We need the plate on which a floor-mounted robot arm stands. One a year.

Datum: the arm's vertical axis and the floor. Below are four M16 T-slot nuts on a 310 mm circle, at 0, 90, 180 and 270°; their bolts have washers 30 mm across. On top stands a mild steel tube, 245 mm outside and 229 inside, centred on the axis and joined for good. Four steel ribs, 10 mm thick, run out from the tube to a radius of 168.5 mm, at 45° between the bolts.

The robot weighs up to 130 kg and tilts the foot with up to 150 N·m. Any tilt here is multiplied over a reach of 1.3 m, so stiffness counts more than strength. The floor is clear to a diameter of 400 mm. Dry indoor air.

The plate has to join a steel tube and ribs permanently, so it is S235, laser-cut, welded to them and then painted with the whole foot.

It is 360 mm across. The washers reach a radius of 170 mm, which leaves 10 mm of plate outside them. The four holes are 17.5 mm, plain clearance for M16.

A tilt of 150 N·m pulls one bolt with 150/0.31 = 480 N. Its lever to the tube's wall is 32.5 mm, so a strip 60 mm wide and 16 mm thick sees only about 6 MPa. The 16 mm is there for stiffness, since the arm magnifies any tilt.

The 226 mm bore takes 5 kg out of the middle, where nothing bears. It is 3 mm smaller than the tube's inside, so the tube's whole wall stands on metal.

The model, in CadQuery:

```python
"""Foot flange."""

import cadquery as cq

CLEAR = {3: 3.4, 4: 4.5, 5: 5.5, 6: 6.6, 8: 9, 16: 17.5}
FLANGE_D, FLANGE_T, FLANGE_BORE = 360, 16, 226
FLOOR_PCD = 310
FLOOR_BOLTS = 4

result = (
    cq.Workplane("XY")
    .circle(FLANGE_D / 2)
    .circle(FLANGE_BORE / 2)
    .extrude(FLANGE_T)
    .faces(">Z")
    .workplane(origin=(0, 0, FLANGE_T))
    .polarArray(FLOOR_PCD / 2, 0, 360, FLOOR_BOLTS)
    .hole(CLEAR[16])
)
```
